A laminated door, curved to an inner radius of 121.9 mm over 134 degrees, has to keep that curve for years, including when someone pushes its open edge with 50 N. Two stiffeners inside it do this, one near the top and one near the bottom, so 120 are needed a year. Measured from the door's mid-height, solid end posts offer shoulders at 151 mm, and the cupboard's fixed floor and ceiling, 120.4 mm in radius, begin at 170.5 mm. The stiffener must pass them with at least 1 mm to spare as the door swings, and should block the view through the gap round their edge. It may reach 30 mm in from the door's inner face, to leave room for bottles.

An arc sawn from solid wood would have short grain somewhere along 134 degrees and could snap there. Plywood has no such weak place, so the rib is routed from 18 mm sheet. Sitting on the shoulders at 151 mm, it ends at 169 mm and clears floor and ceiling by 1.5 mm.

Its outer edge follows the door at a radius of 121.85 mm, which leaves 0.05 mm for glue. It is 24 mm wide, so its inner edge lies at 97.9 mm. That laps the floor's edge by 22.5 mm and closes the view through the gap. Width is what resists a change of curve, since stiffness in that direction grows with its cube.

The two inner corners are rounded to 10 mm. Top and bottom ribs are the same piece.

CAD program (CadQuery, mm):

```python
"""Door rib. The origin lies on the axis of the door's curve, level with the rib's underside;
for the top rib that is 151 mm above the door's mid-height."""

import math

import cadquery as cq

VENEER = 0.6
GLUE = 0.05
DRUM_D = 275
PLIES, PLY_T = 10, 1.5  # cross-laid and glued over a form, under the veneer
WALL = PLIES * PLY_T
DRUM_R = DRUM_D / 2
PLY_R = DRUM_R - VENEER
BORE_R = PLY_R - WALL
DOOR_SPAN = 150  # degrees, from the seam at one edge of the door to the seam at the other
LIP_ANGLE = 8  # solid wood between a seam and the plywood
RIB_W, RIB_T, RIB_CORNER = 24, 18, 10


def polar(radius, angle):
    a = math.radians(angle)
    return radius * math.cos(a), radius * math.sin(a)


def sector(inner, outer, start, end):
    middle = (start + end) / 2
    return (
        cq.Workplane("XY")
        .moveTo(*polar(inner, start))
        .lineTo(*polar(outer, start))
        .threePointArc(polar(outer, middle), polar(outer, end))
        .lineTo(*polar(inner, end))
        .threePointArc(polar(inner, middle), polar(inner, start))
        .close()
    )


def door_section(inner, outer):
    return sector(inner, outer, LIP_ANGLE - DOOR_SPAN, -LIP_ANGLE)


result = (
    door_section(BORE_R - RIB_W, BORE_R - GLUE)
    .extrude(RIB_T)
    .edges("|Z")
    .filter(lambda e: math.hypot(e.Center().x, e.Center().y) < BORE_R - RIB_W / 2)
    .fillet(RIB_CORNER)
)
```
